The lid of a small tube reader, opened with a thumb at its front. Datum: middle of its rim's plane, y to the back, z up.
- Case below: 100 x 50 mm with 3.5 mm corners. Its deck, 97.2 x 47.2 mm, stands up to z = 1.2 at its middle, falls 0.5° from there to the front and the back, and takes the landing.
- Hinge: axis at y = 22.4, z = -3.5; steel pins 2.5 mm thick. The hinge yoke leaves two gaps, from x = 10.5 to 20 on each side. Open, the lid stops against the yoke's back face, 3.5 mm from the axis.
- Rubber hood, 85.6 x 33.6 mm, bonded with its top at z = 13.6. Its open pockets hold magnets 20 x 5 x 5 mm at (±25, -12.5) and (25, 12.5), tops at z = 9.8.
- Load: 30 N on the free edge when open, so 230 N on each side of the hinge.
- Wiped with water and 70% ethanol.
- The moulds can have side slides but no lifters.
- 1,500 needed yearly.

The hinge load decides the back edge. Two lugs, 9 mm wide, fill their gaps with 0.25 mm to spare on each side. Beside the 2.7 mm bore each keeps 9 x 2.5 mm, so 230 N gives about 10 MPa on average, perhaps three times that at the hole's edge. PC-ABS carries it.

A lug on a short gusset would leave an undercut, and there are no lifters. So each lug's rib runs right up to the roof and the core draws straight out. The thick rib cools slowly, which I accept. Slides form the bores and the front.

Walls are 2.2 mm and the roof 1.6. A rebate leaves a 1.1 mm lip round the deck and lands on the deck's front half; over the hinge the rim keeps more of its wall, for the stop.

Inside, three crosses reach 3.6 mm down into the hood's pockets. They place the hood and keep the magnets down. Six ribs, 0.5 mm proud, give the thumb its hold.

The model, in CadQuery:

```python
"""Lid. Its origin is the middle of its rim."""

from math import radians, tan
import cadquery as cq

DRAFT = 0.5  # on the walls of shells and lid
SLOPE = tan(radians(DRAFT))
WIDTH, DEPTH, CORNER, WALL = 100, 50, 3.5, 2.3
DECK = 86
BURY = 0.3
RIM, TOP, LID_WALL, LID_ROOF, LID_LIP, LID_CHAMFER = 84.8, 100, 2.2, 1.6, 1.1, 1.5
GRIP_RIBS, GRIP_LONGEST, GRIP_SHORTER, GRIP_Z, GRIP_PITCH, GRIP_W, GRIP_H = 6, 30, 4, 95.7, 1.3, 0.7, 0.5
NOTCH_W = 40
LUG_R = 2.6
LUG_W = 9
LUG_PLAY = 0.25
HINGE_Y, HINGE_Z = DEPTH / 2 - LUG_R, 81.3
LUG_X = NOTCH_W / 2 - LUG_PLAY - LUG_W / 2
YOKE_W = 47
PIN_D, PIN_L, PIN_PLAY = 2.5, 16, 0.2
PIN_END = YOKE_W / 2 - PIN_PLAY / 2
CEILING = TOP - LID_ROOF
MAGNET_L, MAGNET_W, MAGNET_T, MAGNET_X = 20, 5, 5, 25  # the lid's three and the two under the case's deck all have north up
LID_MAGNET_Y = 12.5
LID_MAGNET_Z = 89.6
CATCHES = (-MAGNET_X, MAGNET_X)
LID_MAGNETS = [*[(x, -LID_MAGNET_Y) for x in CATCHES], (MAGNET_X, LID_MAGNET_Y)]  # the third works the lid's Hall sensor


def pin_bores():
    """One for each hinge pin, right through its lug."""
    return (
        cq.Workplane("YZ", origin=(PIN_END - PIN_L - PIN_PLAY, HINGE_Y, HINGE_Z))
        .circle((PIN_D + PIN_PLAY) / 2)
        .extrude(PIN_L + 1)
        .mirror("YZ", union=True)
    )


def rounded(width, depth, corner):
    return cq.Sketch().rect(width, depth).vertices().fillet(corner)


def lid_outside():
    height = TOP - RIM
    return (
        cq.Workplane("XY")
        .placeSketch(rounded(WIDTH, DEPTH, CORNER))
        .extrude(height, taper=DRAFT)
        .faces(">Z")
        .edges()
        .chamfer(LID_CHAMFER)
        .edges(cq.selectors.BoxSelector((-WIDTH, -DEPTH, height - 1.2 * LID_CHAMFER), (WIDTH, DEPTH, height + 1)))
        .fillet(0.8)
    )


def lug():
    """An eye under the lid's rim."""
    front, skin, axis, high = HINGE_Y - LUG_R, DEPTH / 2 - LID_LIP / 2, HINGE_Z - RIM, CEILING - RIM + BURY
    eye = (
        cq.Workplane("YZ")
        .moveTo(DEPTH / 2, axis)
        .threePointArc((HINGE_Y, axis - LUG_R), (front, axis))
        .lineTo(front - (high - axis) * SLOPE, high)
        .lineTo(DEPTH / 2 - LID_LIP, high)
        .lineTo(skin, 0)
        .lineTo(DEPTH / 2, 0)
        .close()
        .extrude(LUG_W, both=True)
    )
    # Drafted sides, LUG_W apart at the rim
    reach = TOP - RIM
    narrow, wide = LUG_W / 2 - reach * SLOPE, LUG_W / 2 + reach * SLOPE
    sides = (
        cq.Workplane("XZ")
        .polyline([(-narrow, -reach), (narrow, -reach), (wide, reach), (-wide, reach)])
        .close()
        .extrude(DEPTH, both=True)
    )
    return eye.intersect(sides)


high = CEILING - RIM

# its ceiling lies on the deck's front half
rebate_y = DEPTH / 2 - LID_LIP
rebate = (
    cq.Workplane("YZ")
    .polyline([
        (-rebate_y, 0),
        (rebate_y, 0),
        (rebate_y, DECK - RIM + rebate_y * SLOPE),
        (-rebate_y, DECK - RIM - rebate_y * SLOPE),
    ])
    .close()
    .extrude(WIDTH / 2 - LID_LIP, both=True)
    .edges("|Z")
    .fillet(CORNER - LID_LIP)
)

cavity = (
    cq.Workplane("XY")
    .placeSketch(rounded(WIDTH - 2 * LID_WALL, DEPTH - 2 * LID_WALL, 1.5))
    .extrude(high, taper=DRAFT)
    .faces(">Z")
    .edges()
    .fillet(1)
)

lid = lid_outside().cut(cavity).cut(rebate)

# full wall over the notch, for the stop
stop = cq.Workplane("XY", origin=(0, DEPTH / 2 - LID_WALL, 0)).box(
    2 * LUG_X, LID_WALL - LID_LIP / 2, WALL, centered=(True, False, False)
)
lid = lid.union(stop)

for x in (-LUG_X, LUG_X):
    lid = lid.union(lug().translate((x, 0, 0)))
lid = lid.cut(pin_bores().translate((0, 0, -RIM)))

for k in range(GRIP_RIBS):
    rib = (
        cq.Workplane("XZ", origin=(0, -DEPTH / 2 + GRIP_H, GRIP_Z - RIM - k * GRIP_PITCH))
        .slot2D(GRIP_LONGEST - k * GRIP_SHORTER, GRIP_W)
        .extrude(2 * GRIP_H)
    )
    lid = lid.union(rib)
lid = lid.faces("<Y").edges().fillet(0.25)

# Crosses that place the hood and hold its magnets down
for length, width in ((MAGNET_L - 0.2, 0.6 * LID_ROOF), (0.6 * LID_ROOF, MAGNET_W - 0.2)):
    bars = (
        cq.Workplane("XY", origin=(0, 0, high))
        .pushPoints(LID_MAGNETS)
        .rect(length, width)
        .extrude(LID_MAGNET_Z + MAGNET_T + 0.2 - CEILING, taper=DRAFT)
    )
    lid = lid.union(bars)

result = lid
```
